Background: on a toy's cross axle, 6.0 mm in diameter, a swinging leg ring must be kept out from a fixed frame ring. This piece fills the space between them.

- From the axle's middle, the frame ring's face lies at 10.6 mm and the leg ring's face at 33.7 mm.
- Both rings are 9 mm outside. Their bores open to 7.0 mm at the face, and the piece must not slip in there.
- The leg swings about 37° at up to 100 times a minute and must not be pinched.
- Sideways load: about 2 N, when the toy is lifted by a leg.
- It slides on by hand. Two per toy, 300 a year, at almost no cost.

The gap is 33.7 − 10.6 = 23.1 mm. A length of 22.8 mm leaves 0.3 mm, so the leg swings freely.

Nothing needs gripping, so a plain piece of tube will do, cut square from a wide polypropylene straw. It costs next to nothing and runs dry against the rings.

The diameter follows from the rings' mouths. At 7.5 mm outside, the tube is wider than the 7.0 mm opening and bears on the flat face around it; a 7 mm straw could slip in. The wall is 0.5 mm, which leaves a 6.5 mm bore, loose enough to slide over the 6.0 mm axle by hand.

CAD program (FreeCAD, mm):

```python
"""Rear spacer, along z. Its end at the frame ring lies at z = 0, which is 10.6 mm from the axle's middle."""

import FreeCAD as App
import Part
from FreeCAD import Vector

SPACER_D = 7.5
SPACER_WALL = 0.5
PEG_FLAT = 2.4  # each ring carries a straw on a side peg; from the peg's axis to the flat that it is printed on
RING_W = 4
PEG_RISE = PEG_FLAT - RING_W / 2  # a peg lies this far outboard of its ring's middle, so that its flat is narrow
END_PLAY = 0.2  # between neighbouring rings in the toy's linkage
HIP_PLAY = 0.3  # between the spacer and the leg ring
REAR_FRAME_Y = 9
INNER_Y = 31.5
LAYER = RING_W + END_PLAY
OUTER_Y = INNER_Y + LAYER
REAR_EYE_Y = REAR_FRAME_Y - PEG_RISE
REAR_SPACER = OUTER_Y - REAR_EYE_Y - RING_W - HIP_PLAY
length = REAR_SPACER
d = SPACER_D
wall = SPACER_WALL

tube = Part.makeCylinder(d / 2, length).cut(Part.makeCylinder(d / 2 - wall, length))

result = tube
Part.show(result)
```
